When a picker's arm swings back upright, a horn on its crank lands on a shock absorber. Design the bracket that holds the absorber. We build 400 a year.

Datum: the swing axis and the flat rear face of the bearing head.

- The face has five M8 threads, 16 mm deep, 72° apart on a 70 mm circle.
- A 42 mm spacer turns on the axis, in front of the face.
- The crank's 60 mm hub begins 31 mm off the face.
- The absorber is threaded M14 × 1.5. Its line lies 43 mm off the face and 116 mm from the axis, square to the radius through one of the M8 holes.
- It pushes with up to 1 kN, and its position must be adjustable.
- For a swing to the other side, the same bracket is turned by two holes and the absorber points the other way.

A flat foot with one post does this, milled from a 6061 block. The foot is 12 mm thick, so it stays well under the crank's hub. It is a fork with a 48 mm opening, 3 mm clear of the spacer.

Three of the five screws hold it, spread over 144° of the circle. The foot is symmetrical about the absorber's radius, so it fits equally well after turning by two holes.

The post is 26 mm square, which leaves 6 mm of metal on each side of the M14 thread. At its root, 1 kN × 31 mm on a modulus of 2,929 mm³ gives about 11 MPa. The thread runs right through, so the absorber can enter from either end, and screwing it in or out sets the upright position.

The model, in CadQuery:

```python
"""Swing stop. Screwed to the rear of the head; its absorber is the upright stop, and is set by its thread.

Drawn lying on the head's face: z runs off the face along the swing axis, and x from the axis toward the post.
"""

import math
import cadquery as cq

DECK_Z = 118
PLATE_T = 11
PEDESTAL_Z, SWING_Z = DECK_Z + PLATE_T, 535
HEAD_Z = SWING_Z - PEDESTAL_Z
HEAD_X = (-61, 88)
PIVOT_Z = 160 - PEDESTAL_Z
CRANK_X = 131
CRANK_DROP = HEAD_Z - PIVOT_Z
HORN_ANGLE = 18
STOP_LEVER = CRANK_DROP * math.sin(math.radians(HORN_ANGLE))
STOP_FOOT_T, STOP_FORK, STOP_POST, STOP_PCD, STOP_PITCH = 12, (48, 88), 26, 70, 72  # fork: inside, outside
ABSORBER_D = 14
STOP_POST_H = CRANK_X - HEAD_X[1] + STOP_POST / 2

inside, outside = STOP_FORK
upper = [
    (0, inside / 2),
    (0, outside / 2),
    (inside / 2, outside / 2),
    (STOP_LEVER + STOP_POST / 2 + 2, STOP_POST / 2 + 2),
]
foot = (
    cq.Workplane("XY")
    .polyline(upper + [(x, -y) for x, y in upper[::-1]])
    .threePointArc((inside / 2, 0), upper[0])
    .close()
    .extrude(STOP_FOOT_T)
    .edges("|Z")
    .fillet(4)
    .faces(">Z")
    .workplane(origin=(0, 0, 0))
    .polarArray(STOP_PCD / 2, -STOP_PITCH, 2 * STOP_PITCH, 3)
    .hole(8.5)
)

post = (
    cq.Workplane("XY")
    .center(STOP_LEVER, 0)
    .rect(STOP_POST, STOP_POST)
    .extrude(STOP_POST_H)
    .edges("|Z")
    .fillet(2)
)

absorber = (
    cq.Workplane("XZ")
    .center(STOP_LEVER, CRANK_X - HEAD_X[1])
    .circle(ABSORBER_D / 2)
    .extrude(STOP_POST, both=True)
)

result = foot.union(post).cut(absorber)
```
